We need the fixed upper race of a caster's swivel head. Take as datum the flat top, 20 mm across, of the lower race, which presses against this part from below.

- A 17 mm hexagon, 7 mm high, sits on the part's middle and clamps it with 25 kN. Its 12 mm pin passes through.
- 26 loose balls of 6 mm run underneath on a 51 mm circle, with their centres 0.7 mm below the datum.
- The worst ball pushes up with about 345 N, on the wheel's side.
- The trolley's foot lies on the hexagon, and a 4 mm thick spanner must pass between foot and part.
- A rubber lip on the turning fork wipes the underside at 35 to 36 mm radius. Its free tip stands 0.3 to 0.4 mm above the datum and should be bent down by about 0.6 mm.
- The fork's round head below is 74 mm across.

Dusty floors, sometimes wet. 200,000 a year; we can't grind races.

The balls need a hard track and the middle needs a tough core, so this is a pressing of 16MnCr5, case hardened and zinc plated. Restriking the track after pressing replaces grinding.

The sheet is 3 mm thick because it bridges from the ball circle to the hexagon. I estimate 660 MPa at the hexagon's edge under the worst load, still to be tested; 2.5 mm would raise that by (3/2.5)², to 950 MPa.

The track's radius is 3.04 mm, a little over the ball's, and it wraps 40 degrees up each flank, so it also takes side forces. Pressing it up raises a ring 2.35 mm above the hexagon's seat, which leaves 4.65 mm for the spanner. The centre stays flat over 38 mm for clamping. Outside the track, the brim runs out to 74 mm, level with the fork's head, and curves down gently over the lip. The 12.2 mm hole centres the part on the pin.

The part in CadQuery (millimetres):

```python
"""Race cap. Heights count from the top of the fork's head; the datum, the lower race's flat top, lies at CAP_Z, 2.08 mm above it."""

from math import cos, radians, sin
import cadquery as cq

BEYOND = 140  # reaches past any piece
PIN_HOLE = 12.2
CAP_T = 3  # it bridges from the ball track to the hexagon
BALL_D = 6
TRACK_PLAY = 0.15
TRACK_R = BALL_D / 2 + TRACK_PLAY / 4
TRACK_WRAP, TRACK_EDGE = 40, 4  # flank angle and edge radius of the ball tracks in the fork's head
UPPER_R = 25.5
UPPER_Z = (TRACK_R + TRACK_EDGE) * cos(radians(TRACK_WRAP)) - TRACK_EDGE
CAP_R, CAP_WRAP, CAP_BEND, BRIM_BEND, BRIM_EDGE = 37, 40, 7, 30, 0.8
CAP_Z = UPPER_Z + (TRACK_R + CAP_BEND) * cos(radians(CAP_WRAP)) - CAP_BEND


def cap_form(lift):
    """All that lies under the cap's lower face, grown by lift: sunken centre, ball track, turned-down brim."""
    wrap = radians(CAP_WRAP)
    track_x = (TRACK_R + lift) * sin(wrap)
    track_z = UPPER_Z + (TRACK_R + lift) * cos(wrap)
    bend_x = (TRACK_R + CAP_BEND) * sin(wrap)
    top = CAP_Z + lift
    brim_x = UPPER_R + bend_x + BRIM_BEND + lift
    brim_z = CAP_Z - BRIM_BEND
    return (
        cq.Workplane("XZ")
        .moveTo(0, top)
        .lineTo(UPPER_R - bend_x, top)
        .tangentArcPoint((UPPER_R - track_x, track_z), relative=False)
        .tangentArcPoint((UPPER_R + track_x, track_z), relative=False)
        .tangentArcPoint((UPPER_R + bend_x, top), relative=False)
        .tangentArcPoint((brim_x, brim_z), relative=False)
        .lineTo(0, brim_z)
        .close()
        .revolve(360, (0, 0, 0), (0, 1, 0))
    )


cap = (
    cap_form(CAP_T)
    .cut(cap_form(0))
    .intersect(cq.Workplane("XY").circle(CAP_R).extrude(BEYOND / 2, both=True))
)
cap = cap.faces("%CYLINDER").edges(">Z").fillet(BRIM_EDGE)
cap = cap.cut(cq.Workplane("XY").circle(PIN_HOLE / 2).extrude(BEYOND / 2, both=True))

result = cap
```
